A drone's on-board computer needs a floor inside the equipment tower, one a year. The tower's side plates stand 90 mm apart, and the tower is 100 mm deep and open at both ends. With the origin at its middle, each side plate has two slots, 13.6 by 2.2 mm, centred 18 mm either side of the middle, and a hole for an M2.5 screw between them. The computer measures 56 mm across and 85 mm deep, weighs 62 g, gives off 8 W, and has M2.5 holes at 49 by 58 mm. Leads rise past it from below, 31 to 37 mm either side of the middle and 8 to 15 mm fore and aft. Hard climbing doubles the computer's weight, to about 1.2 N.

At 1.2 N strength hardly matters, and low weight and room for air and leads do. A 2 mm sheet of phenolic laminate fits the 2.2 mm slots and doesn't conduct under the computer.

The deck is 90 by 86 mm. Two 12 mm tabs on each side locate it, and a T-slot between them holds a square nut for the screw through the side plate. Round reliefs beside each tab let a router's cutter finish the corners, so the edge seats flat.

The middle, 40 by 72 mm, is opened to four windows round a diagonal cross of 4.5 mm bars, which lets air reach the board's underside. Four openings of 13 by 17 mm pass the leads. The 2.7 mm computer holes sit just outside the windows.

The model, in CadQuery:

```python
"""Computer deck."""

import math
import cadquery as cq

CLEAR_M25 = 2.7
PLATE = 2
RELIEF_R = 1.1
NUT_SEAT, SCREW_SLOT, NUT_SLOT = 4, 9, 1.7  # from the plate's edge, and the slot's width
TAB_LEAD_IN = 0.4
SQUARE_NUT = 5
DECK_JOINT = (12, 36)
BRACE = 4.5
TOWER_HALF = 45
TOWER_DEPTH = 100
RISER_X = 31
RISER_Y = 12
COMPUTER_HOLES = (49, 58)


def braced(width, height):
    """Four windows that leave a diagonal cross."""
    slope = math.degrees(math.atan2(height, width))
    windows = cq.Workplane("XY").rect(width, height).extrude(PLATE)
    bar = cq.Workplane("XY").rect(2 * width + 2 * height, BRACE).extrude(PLATE)
    for angle in (slope, -slope):
        windows = windows.cut(bar.rotate((0, 0, 0), (0, 0, 1), angle))
    return windows.edges("|Z").fillet(2)


def cut_nut_slots(body):
    """The T-slots for a screw and its square nut, running in from the left and right edges."""
    return (
        body
        .rarray(2 * TOWER_HALF, 1, 2, 1)
        .slot2D(2 * SCREW_SLOT + CLEAR_M25, CLEAR_M25)
        .cutBlind(PLATE)
        .rarray(2 * (TOWER_HALF - NUT_SEAT - NUT_SLOT / 2), 1, 2, 1)
        .slot2D(SQUARE_NUT + NUT_SLOT, NUT_SLOT, 90)
        .cutBlind(PLATE)
    )


def add_tabs(body, joint):
    """Two tabs with rounded tips and reliefs, and a nut slot between them, on the left and right edges."""
    length, pitch = joint
    tabs = (
        cq.Workplane("XY")
        .rarray(2 * TOWER_HALF, pitch, 2, 2)
        .rect(2 * PLATE, length)
        .extrude(PLATE)
        .edges("|Z")
        .fillet(TAB_LEAD_IN)
    )
    body = body.union(tabs)
    relief_pitch = length + 2 * RELIEF_R
    for spacing in (pitch - relief_pitch, pitch + relief_pitch):
        body = body.rarray(2 * TOWER_HALF, spacing, 2, 2).circle(RELIEF_R).cutBlind(PLATE)
    return cut_nut_slots(body)


plate = (
    cq.Workplane("XY")
    .rect(2 * TOWER_HALF, TOWER_DEPTH - 14)
    .extrude(PLATE)
    .edges("|Z")
    .fillet(4)
)

riser_openings = (
    cq.Workplane("XY")
    .rarray(2 * RISER_X + 4, 2 * RISER_Y + 6, 2, 2)
    .rect(13, 17)
    .extrude(PLATE)
    .edges("|Z")
    .fillet(3)
)

result = (
    add_tabs(plate, DECK_JOINT)
    .cut(braced(40, 72))
    .rarray(*COMPUTER_HOLES, 2, 2)
    .circle(CLEAR_M25 / 2)
    .cutBlind(PLATE)
    .cut(riser_openings)
)
```
